The spindle centres a rotary table in its base and carries its worm wheel. Depths count down from the table's flat underside.

- Table: 12 mm H7 bore, 15 mm deep, shared with another spigot that takes the far 6 mm.
- Base: 40 mm H7 bore, from 0 to 20.5 mm deep.
- Worm wheel: 16 mm bore, from 7.5 to 15.5 mm. Four M4 screws on a 24 mm circle pass from it into the table.
- Worm: 14 mm across, its axis 24.06 mm from the spindle's and 11.5 mm deep.
- Ball bearing 6002 (15 x 32 x 9), from 28 to 37 mm. Its inner ring is held from below by a flange with a countersunk M5 x 12 screw, and pulls down with 550 N.
- A lock pad presses sideways with 1,250 N, 4.3 mm deep.
- Oiled; 1,500 needed yearly.

The worm decides the profile. A full 40 mm journal down to the wheel would run into it, so the journal is 39.98 mm across for only 5.5 mm. Below it the shoulder for the wheel narrows to 33 mm.

C45 is strong enough here: 550 N on a 15 mm shaft is about 3 MPa. It is turned from bar in one piece, which keeps the journal, wheel seat and bearing seat on one axis. The journal and bearing seat are then ground.

The upper spigot is 11.98 x 6 mm and leaves the rest of the table's bore free. The wheel seat is 15.98 mm, and the bearing seat 15.01 mm for a light press. The shaft ends flush with the bearing, so the flange pulls up tight on it. The end is tapped M5, 10 mm deep. Four 4.5 mm holes let the wheel's screws clamp wheel, spindle and table together.

The part in CadQuery (millimetres):

```python
"""Spindle. z = 0 lies against the table."""

import cadquery as cq

FIT = 0.02
TIGHT = 0.01  # the bearing's inner ring
EDGE = 0.5  # broken edges
PITCH = {4: 0.7, 5: 0.8, 6: 1, 8: 1.25, 14: 1}  # ISO metric threads; M14 is fine
CLEAR = {4: 4.5, 5: 5.5, 6: 6.6}
BASE_H = 43
ROOM_D = 40
BEARING_D = 15
BEARING_Z = 6
CENTRE_D, SPIGOT_L = 12, 6  # H7 centre bore
WHEEL_T = 8
WORM_Z = 31.5
WHEEL_Z, WHEEL_BORE, WHEEL_SCREW_R = WORM_Z - WHEEL_T / 2, 16, 12
DRUM_D, DRUM_T = ROOM_D - FIT, 5.5  # the journal under the table; the lock presses it against the far side of its bore
WHEEL_SEAT_D, WHEEL_SEAT = 33, BASE_H - WHEEL_Z - WHEEL_T
SPINDLE_L, SPINDLE_TAP = BASE_H - BEARING_Z, 10  # it ends flush with the bearing, and the flange is screwed tight on it


def disc(d, z0, z1):
    """A turned diameter between two heights."""
    return cq.Workplane("XY", origin=(0, 0, z0)).circle(d / 2).extrude(z1 - z0)


def core(d):
    return d - PITCH[d]


def drilled(d):
    """How far a drill goes beyond the thread of that size."""
    return 2 * PITCH[d]


def blind_hole(z, d, depth, thread, thread_depth):
    """A drilled hole with its point, up into the material from z; its thread is drawn plain."""
    return (
        cq.Workplane("XZ", origin=(0, 0, z))
        .polyline([
            (0, 0),
            (thread / 2, 0),
            (thread / 2, thread_depth),
            (d / 2, thread_depth),
            (d / 2, depth),
            (0, depth + 0.3 * d),
        ])
        .close()
        .revolve(360, (0, 0, 0), (0, 1, 0))
    )


spindle = (
    disc(CENTRE_D - FIT, 0, SPIGOT_L).faces(">Z").chamfer(EDGE)
    .union(disc(DRUM_D, -DRUM_T, 0).faces("<Z").chamfer(EDGE))
    .union(disc(WHEEL_SEAT_D, -WHEEL_SEAT, 0))
    .union(disc(WHEEL_BORE - FIT, -WHEEL_SEAT - WHEEL_T, 0))
    .union(disc(BEARING_D + TIGHT, -SPINDLE_L, 0).faces("<Z").chamfer(EDGE))
)
spindle = (
    spindle.copyWorkplane(cq.Workplane("XY"))
    .polarArray(WHEEL_SCREW_R, 45, 360, 4)
    .hole(CLEAR[4])
)
spindle = spindle.cut(blind_hole(-SPINDLE_L, core(5), SPINDLE_TAP + drilled(5), 5, SPINDLE_TAP))

result = spindle
```
